- Turns with the output of a hollow robot joint, clamps the gear's cup to it, carries its angle to an encoder at the rear, and lets the wires through. Datum: the rear face of the cup's boss; distances in mm.
- Ahead: the boss (bore 36, 5 thick), a 0.15 shim, then the output bearing's inner ring, bore 35.97, which ends in a recess 27.5 ahead.
- Eight M12 screws on a 54 circle come through these from the front. Their tips end 13.35 behind the datum.
- Behind: a spinning hub from 20.85, with a lip seal for a 25 shaft, then a spinning shaft of bore 28.
- Ball bearing, bore 25, at 125.85 to 129.85; encoder ring, bore 24 and 2 wide, from 130.35.
- Wires need a 22 bore.
- Peak torque 1,147 N m, held by friction of 0.4.
- 80 a year.

One piece does all four jobs, so no further joint lies between the clamped flange and the encoder ring's seat. It is turned from 42CrMo4 bar, with nose, seal land, bearing seat and ring seat ground in one holding so that they run true to each other.

The torque needs 1,147 / (0.4 × 0.027) = 106 kN of clamping, or 13 kN a screw. The flange is 71 mm across and 14 mm thick, with eight M12 threads right through. The screws use 13.35 mm of them and stop short of the rear face, 6.85 mm from the spinning hub.

The 35.99 mm nose centres cup and bearing ring on each other. At 27.15 mm it ends 0.35 mm below the recess, so its tip never holds the clamped faces apart. A plain root would: neither tool nor wheel leaves a sharp corner, and a radius of 0.2 mm there holds a boss without a chamfer 0.16 mm off the flange. So the nose has a relief groove against the flange, 1.5 mm wide and 0.3 mm deep. The groove's own corner radius, at most 0.2 mm, stays 0.1 mm below the nose's surface, and the boss still sits on the nose over 3.4 of its 5 mm.

Behind the flange the tube is 25.01 mm outside and 22 mm inside. The 1.5 mm wall carries no joint torque, and 1.5 mm of air remains to the shaft. A 24 mm step locates the encoder ring.

CAD program (build123d, mm):

```python
"""Cable tube 45. Its flange clamps the flexspline, its nose centres that in the output bearing, and its tail carries the output's encoder ring.
Its z runs forward from the mouth of the joint's housing; the brief's datum, the rear face of the boss, lies at z = -43.65."""

import math
from dataclasses import dataclass
from typing import NamedTuple
from build123d import *

SEAM = 3  # gap between two links, closed by a ring
FIT = 0.04
EDGE = 0.4
GEAR_FIT = 0.01
BALL_BOND = 0.02
SHIM = 0.15
NOSE_GROOVE = (1.5, 0.3)  # relief at the root of the nose: width, depth; drawn without its corner radius, 0.2 at most


@dataclass(frozen=True)
class Drive:
    """One size of joint drive. Its z runs along the output, from the mouth of its housing."""
    size: int  # of the strain wave gear
    ratio: int
    torque: tuple  # N m at the joint: lasting, peak
    skin: float  # housing
    flange: tuple  # front flange: diameter, thickness
    mount: tuple  # its screws into the housing: circle, count, thread, length
    stack: tuple  # screws through bearing and gear: circle, count, thread, length
    hub: tuple  # screws from the sensor, through bearing and flexspline, into the cable tube's flange: circle, count, thread, length
    sensor: tuple  # diameter, inside of the rim, height of the rim, thickness and width of the beams, radius at their roots
    radial: tuple  # screws into the sensor's rim: thread, length, distance from the link's mouth, angles
    dowel: int
    seal: tuple  # shaft, outside, width
    roller: tuple  # crossed roller bearing: race, width
    gear: tuple  # outside, pilot, length, width of the circular spline
    boss: tuple  # of the flexspline: diameter, thickness, bore
    motor: tuple  # outside, air gap, stack, end turns
    watts: int
    case: tuple  # motor cartridge: diameter, and circle and thread of the end shield's screws
    ball: tuple  # rotor bearings: number, bore, outside
    brake: tuple  # diameter, length, screw circle, N m
    tube: tuple  # cable tube: outside, bore, thickness of its flange
    tube_seal: tuple  # in the wave generator: outside, width
    tube_ball: tuple  # in the encoder reader: number, outside
    bore: float  # of the rotor shaft
    board: float
    leads: tuple  # free lengths: motor, brake, encoders, and the torque sensor's at both ends of the tube
    wide: float = 0  # where the bearing fills the housing: thickness of the gear case's flange under it

    front = property(lambda s: SEAM - 1 - s.mount[2])
    shoulder = property(lambda s: s.front - s.flange[1])
    roller_z = property(lambda s: s.shoulder + PILOT)
    gear_z = property(lambda s: s.roller_z - s.roller[1])
    seat_z = property(lambda s: s.gear_z - s.wide if s.wide else s.shoulder)
    heads_z = property(lambda s: s.gear_z - s.stack[2] - 0.5 if s.wide else s.front)
    clamp_z = property(lambda s: s.gear_z - SHIM - s.boss[1])
    wave_z = property(lambda s: s.case_z + s.gear[3])
    case_z = property(lambda s: s.gear_z - s.gear[2])
    room_z = property(lambda s: s.case_z - 5 - BALL_WIDTH)
    stack_z = property(lambda s: s.room_z - 1 - s.motor[3])
    shield_z = property(lambda s: s.stack_z - s.motor[2] - s.motor[3] - 3)
    brake_z = property(lambda s: s.shield_z - SHIELD)
    spring_z = property(lambda s: s.brake_z + SHIELD_LIP)
    rear_ball_z = property(lambda s: s.spring_z + SPRING_GAP)
    encoder_z = property(lambda s: s.brake_z - s.brake[1])
    board_z = property(lambda s: s.encoder_z - 13)
    web_z = property(lambda s: SEAM + s.sensor[3])
    rim_z = property(lambda s: SEAM + s.sensor[2])
    cup = property(lambda s: round(s.size * 2.54, 1))
    ball_seat = property(lambda s: s.ball[1] + 0.01)  # k5
    ball_bore = property(lambda s: s.ball[2] + BALL_BOND)
    waves = property(lambda s: s.ball[2] // 10 + 1)
    rotor_seat = property(lambda s: s.ball[1] + 3)
    tube_seat = property(lambda s: s.tube[0] + 0.01)  # k5
    nose = property(lambda s: s.boss[2] - GEAR_FIT)
    spigot = property(lambda s: s.sensor[0] - FIT)  # at its largest: it is turned, and slips into an H7 or H8 socket


EIGHT_OF_TEN = [angle for angle in range(18, 360, 36) if angle % 90]  # no screw in the crook of the shoulder, where no key reaches
PILOT = 1.5
BALL_WIDTH = 7
SHIELD = 7
READER = 7
CODE_RING = 2
SHIELD_LIP = 1.6
SPRING_GAP = 1.4
SIZE_45 = Drive(45, 160, (700, 1147), skin=208, flange=(192, 10), mount=(175, 12, 8, 65), stack=(140, 16, 8, 55), hub=(54, 8, 12, 75), sensor=(188, 156, 20, 15, 22, 8), radial=(8, 25, 12.5, EIGHT_OF_TEN), dowel=6,
                seal=(75, 100, 8), roller=(144, 24), gear=(155, 124, 50, 19), boss=(72, 5, 36), motor=(130, 92, 28, 5), watts=1650, case=(150, 140, 5), ball=(6808, 40, 52), brake=(78, 17, 68, 6),
                tube=(25, 22, 14), tube_seal=(32, 4), tube_ball=(6705, 32), bore=28, board=98, leads=(122, 60, 50, 95, 42), wide=16)  # the loaded arm tilts J1 with 620 N m
DOWN = (0, 0, -1)
PITCH = {3: 0.5, 4: 0.7, 5: 0.8, 6: 1, 8: 1.25, 10: 1.5, 12: 1.75, 16: 2, 20: 1.5, 22: 1.5, 25: 1.5}  # from M20, the fine threads of absorbers, sockets, buttons and glands


class Bore(NamedTuple):
    """A drilled hole, with its thread, countersink or reamed size."""
    at: Vector
    along: Vector
    d: float
    depth: float
    through: bool = True
    tap: float = 0
    ream: float = 0
    sized: float = 0  # length of the thread or of the reamed part
    sink: float = 0


def circle(d, count, z=0, start=0):
    return [polar(d / 2, start + k * 360 / count, z) for k in range(count)]


def polar(r, angle, z=0):
    return r * math.cos(math.radians(angle)), r * math.sin(math.radians(angle)), z


def tapped(points, m, length, along=DOWN, through=False):
    return [Bore(Vector(p), Vector(along), round(m - PITCH[m] + 0.001, 1), length + (0 if through else 2 * PITCH[m]), through, tap=m, sized=length) for p in points]


def facing(at, normal):
    return Plane(at, z_dir=normal).location


def round_body(points):
    return Solid.revolve(Face(Wire.make_polygon([(r, 0, z) for r, z in points])), 360, Axis.Z)


def drill(bores):
    """Cuts these holes in the piece that is being built."""
    cutters = []
    for b in bores:
        r, wide = b.d / 2, (b.tap or b.ream or b.d) / 2
        mouth = [(0, -1), (b.sink / 2 + 1, -1), (wide, b.sink / 2 - wide)] if b.sink else [(0, -0.2), (wide, -0.2)]
        tip = [(wide, b.depth), (0, b.depth)] if b.through else [(wide, b.sized), (r, b.sized), (r, b.depth), (0, b.depth + 0.6 * r)]
        cutters.append(facing(b.at, b.along) * round_body(mouth + tip))
    if cutters:
        add(cutters, mode=Mode.SUBTRACT)


def stepped(start, outside, inside=(), edge=EDGE):
    """Half section of a turned piece from z = start: steps of (diameter, z at which it ends), with the outer corners chamfered."""
    def side(steps):
        return [p for (d, z), before in zip(steps, [start] + [z for _, z in steps]) for p in ((d / 2, before), (d / 2, z))]
    ring = [Vector(p) for p in side(outside) + side(inside or [(0, outside[-1][1])])[::-1]]
    sense, points = math.copysign(1, outside[-1][1] - start), []
    for a, b, c in zip(ring[-1:] + ring, ring, ring[1:] + ring[:1]):
        size = min(edge, 0.45 * (a - b).length, 0.45 * (c - b).length)
        if b.X > 0 and size > 0.1 and (b - a).cross(c - b).Z * sense > 0:
            points += [b + (a - b).normalized() * size, b + (c - b).normalized() * size]
        else:
            points.append(b)
    return [(round(p.X, 4), round(p.Y, 4)) for p in points]


def half_section(points):
    with BuildSketch(Plane.XZ) as sketch:
        with BuildLine():
            Polyline(*points, close=True)
        make_face()
    return sketch.sketch


def hub_points(s, z):
    return circle(s.hub[0], s.hub[1], z, 180 / s.hub[1])


def cable_tube_section(s):
    (wide, deep), shoulder = NOSE_GROOVE, s.encoder_z - READER - 0.5
    outside = [(s.nose, s.clamp_z + wide), (s.nose - 2 * deep, s.clamp_z), (s.boss[0] - 1, s.clamp_z - s.tube[2]), (s.tube_seat, shoulder), (s.tube[0] - 1, shoulder - CODE_RING)]
    return stepped(s.roller_z - PILOT - 0.5, outside, [(s.tube[1], shoulder - CODE_RING)], edge=0.3)


def cable_tube_bores(s):
    return tapped(hub_points(s, s.clamp_z), s.hub[2], s.tube[2], through=True)


s = SIZE_45
points = cable_tube_section(s)
bores = cable_tube_bores(s)

with BuildPart() as piece:
    revolve(half_section(points), Axis.Z)
    drill(bores)

result = piece.part
```
